A drawer cabinet under a workbench has four corner posts of 40 mm square tube. This part ties them together at the top and carries the lock. Datum: middle of the cabinet's front, level with the posts' upper ends; y back, z up.

- Posts' inner faces at x ±261; posts at y 0 to 40 and 530 to 570, their corners rounded to 4 mm. A back sheet lies at y 570.
- The bench top rests on the posts and takes 5.5 mm screws from below at x ±220, y 80 and 490.
- The upper drawer's front begins at z -39.
- Lock cylinder: 16 mm, with a nut, at x 162, z -21, facing forward. Its 6 mm rod runs back to y 568 and needs a bearing near its end.
- An upright lock bar, 44 × 20 mm, slides through at x 140 to 184, y 538 to 558, and needs guiding.
- Hand forces only. Made ten times a year.

A pan with a front and a rear flange does all the jobs in one sheet. It is laser cut from 1.5 mm steel, folded twice, welded between the posts and powder coated. No folding tool has to be made.

It is 522 mm wide, so its ends meet the posts' inner faces. Only the front flange faces the posts' rounded corners: it stands off by 0.9 mm at its back and 4 mm at its front, and the weld has to fill this gap. The flanges are 37 mm high: they stiffen the flat, give the posts a long weld, and stop 2 mm above the drawer front. The front flange's lower edge hangs over the open drawer, where a hand reaches in, and the laser leaves it sharp. So it is broken by 0.3 mm on both sides before coating.

The front flange has a 16.2 mm hole for the lock. In line with it, a 6.3 mm hole in the rear flange is the rod's bearing. The rear flange ends at y 565, so the rod's last 3 mm stay clear of the back sheet.

The lock bar slides in a slot of 44.6 × 20.6 mm, 0.3 mm clear on each side. Four 6.6 mm holes take the bench screws with room to shift.

CAD program (build123d, mm):

```python
"""Cabinet top."""

from build123d import *

CLEAR = {3: 3.4, 4: 4.5, 5: 5.5, 6: 6.6, 8: 9, 10: 11}
CABINET_W = 604
CABINET_D = 570
POST, SKIN, PAN_H = 40, 1, 37
POST_X = CABINET_W / 2 - SKIN - POST / 2
OPENING = POST_X - POST / 2
CABINET_SCREWS = [(x, y) for x in (-220, 220) for y in (80, 490)]
LOCK_X, LOCK_DROP, LOCK_D = 162, 21, 16
ROD_D = 6
LOCK_BAR_W = 44
LOCK_BAR_Y = (538, 558)
LOCK_BAR_PLAY = 0.3
SHEET = 1.5
EDGE_BREAK = 0.3  # on the cut edge that a hand meets
UP = (0, 0, 1)
DOWN = (0, 0, -1)
RIGHT = (1, 0, 0)
BACK = (0, 1, 0)
CUT = Mode.SUBTRACT


def both(half, middle=0):
    return middle - half, middle + half


def facing(point, way):
    return Location(Plane(point, z_dir=way))


def rods(points, way, d, length, mode=Mode.ADD):
    with Locations(*[facing(p, way) for p in points]):
        Cylinder(d / 2, length, align=(Align.CENTER, Align.CENTER, Align.MIN), mode=mode)


def drill(points, way, d, depth):
    rods(points, way, d, depth, CUT)


def oblong(a, b, r=0):
    return [(a[0], b[0], r), (a[1], b[0], r), (a[1], b[1], r), (a[0], b[1], r)]


def outline(plane, corners):
    """A sketch through corners (a, b) or (a, b, radius)."""
    with BuildSketch(plane, mode=Mode.PRIVATE) as sketch:
        with BuildLine():
            Polyline(*[c[:2] for c in corners], close=True)
        make_face()
        for corner in corners:
            if len(corner) > 2 and corner[2]:
                fillet(sketch.vertices().sort_by_distance((*corner[:2], 0))[0], corner[2])
    return sketch.sketch


def square_to(axis, at):
    return {"X": Plane.YZ.offset(at), "Y": Plane.XZ.offset(-at), "Z": Plane.XY.offset(at)}[axis]


def prism(axis, corners, span, mode=Mode.ADD):
    way = {"X": RIGHT, "Y": BACK, "Z": UP}[axis]
    extrude(outline(square_to(axis, min(span)), corners), abs(span[1] - span[0]), dir=way, mode=mode)


def folded(line, t):
    """The section of a sheet that lies left of the line, with an inside bend radius of one thickness."""
    ways = [(Vector(b) - Vector(a)).normalized() for a, b in zip(line, line[1:])]
    near, far = [], []
    for point, a, b in zip(line, ways[:1] + ways, ways + ways[-1:]):
        turn = a.cross(b).Z
        across = Vector(point) + Vector(-a.Y - b.Y, a.X + b.X) * (t / (1 + a.dot(b)))
        radii = (0, 0) if abs(turn) < 1e-6 else (2 * t, t) if turn > 0 else (t, 2 * t)
        near.append((*point, radii[0]))
        far.append((across.X, across.Y, radii[1]))
    return near + far[::-1]


def level(points, z=0, about=(0, 0)):
    return [(about[0] + x, about[1] + y, z) for x, y in points]


LOCK_WAY = oblong(both(LOCK_BAR_W / 2 + LOCK_BAR_PLAY, LOCK_X), (LOCK_BAR_Y[0] - LOCK_BAR_PLAY, LOCK_BAR_Y[1] + LOCK_BAR_PLAY))


def cabinet_pan(height):
    prism("X", folded([(CABINET_D - 5, -height), (CABINET_D - 5, 0), (0, 0), (0, -height)], SHEET), both(OPENING))
    prism("Z", LOCK_WAY, (-SHEET, 0), CUT)  # guides the lock bar


with BuildPart() as pan:
    cabinet_pan(PAN_H)
    chamfer(pan.edges().filter_by(Axis.X).group_by(Axis.Z)[0].sort_by(Axis.Y)[:2], EDGE_BREAK)  # the front flange's lower edge, over the drawer
    drill(level(CABINET_SCREWS), DOWN, CLEAR[6], SHEET)
    drill([(LOCK_X, 0, -LOCK_DROP)], BACK, LOCK_D + 0.2, SHEET)
    drill([(LOCK_X, 0, -LOCK_DROP)], BACK, ROD_D + 0.3, CABINET_D)

result = pan.part
```
